Two mitre gears with 25° flanks and 45° cones meet inside a robot's wrist. One is carried by a neck that is screwed to the wrist body, and moving the neck along its axis sets the gears' play. This part fills the gap between the two.

- Neck: flange 84 mm square, its corners turned to 112 mm; spigot 77.96 mm.
- Wrist body: flat face with a 78 mm bore and four M5 threads on a 100 mm circle, on the square's diagonals.
- Nominal gap 0.5 mm, different on every robot.
- It carries the full clamping force and must not tilt the neck.
- It may not stand out past the flange, which swings close to other parts.
- 1,200 robots a year, one each.

The gap varies from robot to robot, so the shim is one outline in a range of thicknesses, and the fitter picks one. At these angles 0.1 mm of thickness changes the play by 2 × 0.1 × tan 25° × sin 45° = 0.07 mm.

It is cut by laser from DC01 shim stock. The rolled sheet is even in thickness, so nothing needs machining, and a change of thickness needs no tool.

The outline follows the flange's, 0.5 mm inside it: 83 mm square with corners at 111 mm, so all but a narrow rim of the face is supported. At the flange's full size it could stand out: the 5.5 mm holes let it slide 0.25 mm on the M5 screws, and an edge would then pass the flange's by as much. The smaller outline stays inside the flange wherever it lies on the screws. The 79 mm bore clears the spigot by 0.5 mm all round and leaves the centring to the wrist body. Four 5.5 mm holes pass the screws.

The model, in FreeCAD:

```python
"""Neck shim."""

import FreeCAD as App
import Part
from FreeCAD import Vector
from math import cos, radians, sin

SHIM = 0.5  # nominal; picked at assembly, to set the mitre gears' play
CLEAR = {3: 3.4, 4: 4.5, 5: 5.5, 6: 6.6, 8: 9, 10: 11, 12: 13.5, 16: 18}


def polar(radius, angle, centre=(0, 0)):
    return centre[0] + radius * cos(radians(angle)), centre[1] + radius * sin(radians(angle))


def bolt_circle(radius, count, first=0, centre=(0, 0)):
    return [polar(radius, first + 360 * k / count, centre) for k in range(count)]


NECK_HALF = 42
TILT_BORE = 78
TOOL_CIRCLE = 100
NECK_SCREWS = bolt_circle(TOOL_CIRCLE / 2, 4, 45)  # a key reaches them through the tool flange's holes
NECK_CORNERS = 112
INSET = 0.5  # from the flange's edge to the shim's, which can slide 0.25 on its screws
outside = NECK_CORNERS - 2 * INSET
bore = TILT_BORE + 1
thickness = SHIM
screw = 5
places = NECK_SCREWS
square = 2 * (NECK_HALF - INSET)

part = Part.makeCylinder(outside / 2, thickness)
part = part.common(Part.makeBox(square, square, thickness, Vector(-square / 2, -square / 2, 0)))
part = part.cut(Part.makeCylinder(bore / 2, thickness))
for x, y in places:
    part = part.cut(Part.makeCylinder(CLEAR[screw] / 2, thickness, Vector(x, y, 0)))

result = part
Part.show(result)
```
